Each of 14 channels ends in a glass collection tube, 20 mm outside and 17.6 mm inside, that hangs under vacuum. Design the head that closes it; 560 a year.

Datum: the head's lower face, on the tube's axis. A loose 20 x 2 mm O-ring must slide over the glass, then be squeezed by a ring of 24 mm, 3 mm thick, which an M28 x 1.5 nut pushes up from below. Two stainless tubes, 6 x 1 mm, are brazed in from above. One lies on the axis and continues down into the glass; the other draws off, 8 mm to the rear. Both start to bend 30 mm above the datum. Neighbouring heads are 42 mm apart. The outside air presses the glass upward with 31 N. Only water vapour touches the inside, and none may be held back.

Water vapour and brazing both point to 304 stainless. The head is turned from bar in two set-ups; only the outlet beside the axis is drilled on a mill.

The gland at the mouth is 24.2 mm wide, so the 24 mm O-ring lies in it without squeeze and the glass slides through. It ends in a 45° cone. The rising ring wedges the O-ring there, against the glass. Above, a 20.3 mm bore guides the tube to a shoulder at 12 mm, which takes the 31 N.

The chamber over the rim is 18 mm wide, slightly more than the glass inside. The outlet's bore overlaps the chamber's edge by 1 mm, and is drilled 1 mm past its roof so that this part opens too. Both lines sit in 6.1 mm sockets with 1.9 mm of metal between them. The outer one is 5 mm deep and goes on as a 4 mm bore, the line's own. The thread is 11 mm long with a relief behind it, and the whole head is 23 mm high, clear of the bends.

The model, in FreeCAD:

```python
"""Trap head."""

import FreeCAD as App
import Part
from FreeCAD import Vector

HEAD_D = 30
HEAD_H = 23
HEAD_THREAD = 28
HEAD_THREAD_L = 11
HEAD_ROOT = 25.8
GLAND_D, GLAND_H, GLAND_LEAD, HEAD_BORE, HEAD_BORE_H, CHAMBER_D, CHAMBER_H = 24.2, 2.8, 0.3, 20.3, 12, 18, 15
GLAND_END = GLAND_H + (GLAND_D - HEAD_BORE) / 2  # the gland ends in a cone of 45 degrees
RELIEF = 3
LINE_D = 6
LINE_WALL = 1
SOCKET_D = 6.1
SOCKET_H = 5
OUTLET_OFFSET = 8
EZ = Vector(0, 0, 1)


def turned(*profile):
    """A body of revolution about z from its (radius, z) outline."""
    points = [Vector(r, 0, z) for r, z in profile]
    half = Part.Face(Part.makePolygon(points + points[:1]))
    return half.revolve(Vector(0, 0, 0), EZ, 360)


def head(hole):
    """The O-ring lies free in the gland until the nut, on M28 x 1.5, drives the pressure ring in and wedges it between cone and glass."""
    m, root, collar = HEAD_THREAD / 2, HEAD_ROOT / 2, HEAD_THREAD_L + RELIEF
    return turned((GLAND_D / 2, GLAND_LEAD), (GLAND_D / 2 + GLAND_LEAD, 0), (m - 1, 0), (m, 1), (m, HEAD_THREAD_L), (root, HEAD_THREAD_L), (root, collar), (HEAD_D / 2, collar), (HEAD_D / 2, HEAD_H - 0.5), (HEAD_D / 2 - 0.5, HEAD_H),
                  (hole / 2, HEAD_H), (hole / 2, CHAMBER_H), (CHAMBER_D / 2, CHAMBER_H), (CHAMBER_D / 2, HEAD_BORE_H), (HEAD_BORE / 2, HEAD_BORE_H), (HEAD_BORE / 2, GLAND_END), (GLAND_D / 2, GLAND_H))


outlet = Vector(0, OUTLET_OFFSET, HEAD_H)

cap = head(SOCKET_D)
cap = cap.cut(Part.makeCylinder(SOCKET_D / 2, SOCKET_H, outlet, -EZ))
cap = cap.cut(Part.makeCylinder(LINE_D / 2 - LINE_WALL, HEAD_H - CHAMBER_H + 1, outlet, -EZ))

result = cap
Part.show(result)
```
